In a driverless tractor, the steered drive wheel hangs from a removable bridge plate. This part supports one side of that bridge inside the chassis. The datum is the vertical corner between a side plate and the cross wall behind it, at the height of the bridge's underside.

- The bridge has two 11 mm holes on this side, 20 mm from the side plate, and 18 and 168 mm ahead of the cross wall.
- The wheel pushes the bridge upward. The front hole sees up to 4.1 kN of lift, the rear one 2.8 kN, reversing with traction.
- The bridge must lie flat and be removable from above. It ends 1.5 mm from the side plate, and passes 1.5 mm above the cross wall's top edge.
- A weld runs down the datum corner. It has 8 mm of room along each face.
- The drive unit swings past 52 mm from the side plate.
- Needed: 240 a year, two per vehicle, for either side.

Since the load lifts the bridge, the threads matter more than the bearing surface. I use a 19 mm thick S235 bar shape, laser-cut and tapped right through with two M10 holes, 150 mm apart. The thread is nearly two diameters long. The worst 4.1 kN makes 71 MPa on an M10 screw's 58 mm² section.

The ledge is 38 mm wide, so it stays 14 mm clear of the swinging drive unit. It is 186 mm long, which runs it from the cross wall to 18 mm beyond the front hole and lets it be welded to both plates. It is welded along its underside, as a bead on top would hold the bridge up. Both ledges are screwed to a flat jig while they are welded, so that their tops lie in one plane.

Both corners on the side plate's edge are cut off by 8 mm. One clears the weld in the chassis corner. The other makes the piece symmetrical, so the same ledge fits right and left.

The model, in build123d:

```python
"""Bridge ledge. Drawn from between its holes: X points outward. Its corners clear the weld between side plate and cross wall."""

from build123d import *

THICK = 19.05
BEAD = 8  # room for a fillet weld
FRAME_X = 228  # inner face of the side plates
BRIDGE_LEDGE, BRIDGE_BOLT_X, BRIDGE_BOLT_PITCH = (38, 186), 208, 150

with BuildPart() as ledge:
    with BuildSketch() as outline:
        with Locations((FRAME_X - BRIDGE_BOLT_X, 0)):
            Rectangle(*BRIDGE_LEDGE, align=(Align.MAX, Align.CENTER))
        chamfer(outline.vertices().group_by(Axis.X)[-1], BEAD)
        with GridLocations(0, BRIDGE_BOLT_PITCH, 1, 2):
            Circle(5, mode=Mode.SUBTRACT)  # M10
    extrude(amount=-THICK)

result = ledge.part
```
